The rear arm of a quadcopter is a tube that crosses its box-shaped body. This part holds the tube at the left flank and joins floor to lid. Datum: origin on the tube's axis in the flank's outer face, x outward, y to the tail, z up.

- Tube: 14 mm h9, 12 mm bore. It must neither slide nor turn. A 2.05 mm hole in its underside at x = -11.7 is there to set its angle.
- Load from the tube: 24 N up or 17 N down.
- Floor at z = -14.5, with M2 screws at x = -5.2, y = ±10.5. Lid at z = 18.5, with M2 screws at x = -4.7, y = ±10.5. The lid comes off often, the floor seldom.
- Side wall: 1 mm thick, flush with the flank, ending at y = -15.3. Its 8.6 mm high tongue, centred at z = 2, reaches y = -8 and takes an M2 screw at y = -11.
- The tail wall starts at y = 14.4. A circuit board fills the space inward of x = -8.5 up to z = -11.2.
- Outdoor use, 3,000 a year.

Grip, threads and a wall seat in one light piece point to a moulding, in glass-filled nylon for stiffness. The body is a 1.6 mm skin with 1.4 mm flanges, 7.6 mm deep, cored from behind with bosses at the screws.

The tube sits in a collar 15.5 mm long, reamed to 14.03 mm because moulded draft would grip at one end only. A 1.6 mm slit, closed by one M2 screw through two ears, makes it clamp. The slit stops at the skin, which stays a whole ring. Below, a pad takes an M3 insert for a dog-point screw that enters the tube's hole and fixes its angle.

The lid's screws get brass inserts, since they are undone often. The floor's run in tapped nylon, 12 N each at worst. The tongue lies in a 1 mm recess, so the wall ends flush.

An 11 mm notch opens the top edge. Its sides lean 4° where the mould's halves shut.

CAD program (build123d, mm):

```python
"""Rear left block."""

import functools
import math
from build123d import *

ROTOR_Y = 73.5
PLATE_T, HALF_W, BOX_H = 1.5, 25, 33
ROOF_Z = PLATE_T + BOX_H
MID_Z = PLATE_T + BOX_H / 2
M2_CLEAR = 2.4
M2_CORE = 1.6
TUBE_D = 14
TUBE_Z = 16
CLAMP_D = TUBE_D + 0.03
CORED_D = TUBE_D - 0.5
INSERT_D, INSERT_L, INSERT_R, INSERT_PAD_W = 4, 3, 10.1, 7.6  # hole, length, its face from the tube's axis
LID_INSERT_D = 3
LID_BOSS_W = 6
SCREW_DEPTH = 7.2
BLOCK_IN_Y, BLOCK_FRONT_Y, BLOCK_REAR_Y = 59, 89, 87.7
BLOCK_T, BLOCK_SKIN, BLOCK_WALL, BOSS_W, BOSS_L = 7.6, 1.6, 1.4, 4.4, 8.6
BLOCK_PITCH, TOP_SCREW_X, FLOOR_SCREW_X = 10.5, 20.3, 19.8
COLLAR_L, COLLAR_D, SLIT_W, EAR_T, EAR_H = 15.5, 18.6, 1.6, 3, 14.2
PINCH_X, PINCH_Z = 11.7, 11.4  # from the block's face and the tube's axis
NOTCH_W, NOTCH_Z = 11, 9.5
LUG_X, LUG_L, LUG_W = 19.3, 8, 2.6
DRAFT, SHUT_OFF = 0.6, 4  # on walls; where the mould's halves shut on each other
LEAD_IN = 0.3
PCB_T = 1
PANEL_PLAY = 0.2
PANEL_SCREW_Y, TONGUE_Y, TONGUE_H = 62.5, 65.5, 9
UP = (Align.CENTER, Align.CENTER, Align.MIN)
DOWN = (Align.CENTER, Align.CENTER, Align.MAX)


def tan(degrees):
    return math.tan(math.radians(degrees))


def drafted(y0, y1, z0, z1, start, depth, across=DRAFT, upright=0):
    """A bar from x = start toward -x that narrows by its draft angles."""
    with BuildPart() as bar:
        for step in (0, depth):
            with BuildSketch(Plane.YZ.offset(start - step)):
                with Locations(((y0 + y1) / 2, (z0 + z1) / 2)):
                    Rectangle(y1 - y0 - 2 * step * tan(across), z1 - z0 - 2 * step * tan(upright))
        loft()
    return bar.part


def block_tongue_seat():
    return drafted(BLOCK_IN_Y - ROTOR_Y - 1, TONGUE_Y + PANEL_PLAY - ROTOR_Y, MID_Z - TUBE_Z - TONGUE_H / 2 - PANEL_PLAY,
                   MID_Z - TUBE_Z + TONGUE_H / 2 + PANEL_PLAY, 0, PCB_T, 0)


def block_notch():
    """It narrows inward, since the steel that forms it shuts on the core behind the skin"""
    return drafted(-NOTCH_W / 2, NOTCH_W / 2, NOTCH_Z, ROOF_Z - TUBE_Z + 1, 0, BLOCK_T + 0.2, SHUT_OFF, SHUT_OFF)


def block_insert_holes(rear):
    with BuildPart() as pins:
        with Locations(*[(TOP_SCREW_X - HALF_W, k * BLOCK_PITCH, ROOF_Z - TUBE_Z) for k in ((-1, 1) if rear else (-1,))]):
            Cylinder(LID_INSERT_D / 2, SCREW_DEPTH, align=DOWN)
    return pins.part


@functools.cache
def block_moulding(rear, pinned):
    """Origin on the tube's axis in the outer face; +y points away from the middle of the craft."""
    near, far = BLOCK_IN_Y - ROTOR_Y, (BLOCK_REAR_Y if rear else BLOCK_FRONT_Y) - ROTOR_Y
    sole, crown, side_z = PLATE_T - TUBE_Z, ROOF_Z - TUBE_Z, MID_Z - TUBE_Z
    inside, half, rise, panel_y = Plane.YZ.offset(-BLOCK_SKIN), BOSS_W / 2, BLOCK_T - BLOCK_SKIN, PANEL_SCREW_Y - ROTOR_Y
    with BuildPart() as block:
        add(drafted(near, far, sole, crown, 0, BLOCK_T))
        # a cored back with screw bosses
        add(drafted(near - 1, far + 1 if rear else far - BLOCK_WALL, sole + BLOCK_WALL, crown - BLOCK_WALL, -BLOCK_SKIN, BLOCK_T, -DRAFT, -DRAFT), mode=Mode.SUBTRACT)
        for k in (-1, 1):
            y = k * BLOCK_PITCH
            add(drafted(y - half, y + half, sole, sole + BOSS_L, -BLOCK_SKIN, rise, DRAFT, DRAFT))
            if rear or k < 0:
                add(drafted(y - LID_BOSS_W / 2, y + LID_BOSS_W / 2, crown - BOSS_L, crown, -BLOCK_SKIN, rise, DRAFT, DRAFT))
        add(drafted(panel_y - half, 0, side_z - half, side_z + half, -BLOCK_SKIN, rise, DRAFT, DRAFT))
        add(drafted(near + 0.1, 0, side_z - TONGUE_H / 2 - 1, side_z + TONGUE_H / 2 + 1, -BLOCK_SKIN, PCB_T - 0.4))
        # slit collar with its two ears
        with BuildSketch(inside):
            Circle(COLLAR_D / 2)
        extrude(amount=BLOCK_SKIN - COLLAR_L, taper=DRAFT)
        add(drafted(-SLIT_W / 2 - EAR_T, SLIT_W / 2 + EAR_T, 0, EAR_H, -BLOCK_SKIN, COLLAR_L - BLOCK_SKIN, DRAFT, DRAFT))
        if pinned:
            add(drafted(-INSERT_PAD_W / 2, INSERT_PAD_W / 2, -INSERT_R, 0, -BLOCK_SKIN, COLLAR_L - BLOCK_SKIN, DRAFT, DRAFT))
        add(drafted(-SLIT_W / 2, SLIT_W / 2, 0, EAR_H + 0.5, -BLOCK_SKIN, COLLAR_L, -DRAFT), mode=Mode.SUBTRACT)
        with Locations(Plane.YZ.offset(-COLLAR_L)):
            Cone(CORED_D / 2, CORED_D / 2 - COLLAR_L * tan(DRAFT), COLLAR_L, align=UP, mode=Mode.SUBTRACT)
            Cone(CLAMP_D / 2 + LEAD_IN, CLAMP_D / 2 - LEAD_IN, 2 * LEAD_IN, align=UP, mode=Mode.SUBTRACT)
        add(block_tongue_seat(), mode=Mode.SUBTRACT)
        add(block_insert_holes(rear), mode=Mode.SUBTRACT)
        if rear:
            add(block_notch(), mode=Mode.SUBTRACT)
        else:
            with BuildSketch(Plane.XY.offset(crown)):
                with Locations((LUG_X - HALF_W, BLOCK_PITCH)):
                    SlotOverall(LUG_L, LUG_W, rotation=90)
            extrude(amount=PLATE_T - PANEL_PLAY)
    return block.part


def block_holes(pinned):
    """Drilled after moulding: place, direction, drill, depth, thread, its depth."""
    return [*(((FLOOR_SCREW_X - HALF_W, k * BLOCK_PITCH, PLATE_T - TUBE_Z), (0, 0, 1), M2_CORE, SCREW_DEPTH + 0.7, 2, SCREW_DEPTH) for k in (-1, 1)),
            ((-PCB_T, PANEL_SCREW_Y - ROTOR_Y, MID_Z - TUBE_Z), (-1, 0, 0), M2_CORE, 9, 2, 8),
            *[((-PINCH_X, 0, -INSERT_R), (0, 0, 1), INSERT_D, INSERT_L + 2, 0, 0)] * pinned,
            ((-PINCH_X, -SLIT_W / 2 - EAR_T, PINCH_Z), (0, 1, 0), M2_CLEAR, SLIT_W + 2 * EAR_T + 1, 0, 0)]


rear = True
mirrored = False

with BuildPart() as block:
    add(block_moulding(rear, not mirrored))
    Cylinder(CLAMP_D / 2, 2 * COLLAR_L + 2, rotation=(0, 90, 0), mode=Mode.SUBTRACT)
    for at, along, drill, depth, thread, length in block_holes(not mirrored):
        with Locations(Plane(at, z_dir=along)):
            Cylinder(drill / 2, depth, align=UP, mode=Mode.SUBTRACT)
            if thread:
                Cylinder(thread / 2, length, align=UP, mode=Mode.SUBTRACT)
    if mirrored:
        mirror(about=Plane.YZ, mode=Mode.REPLACE)

result = block.part
```
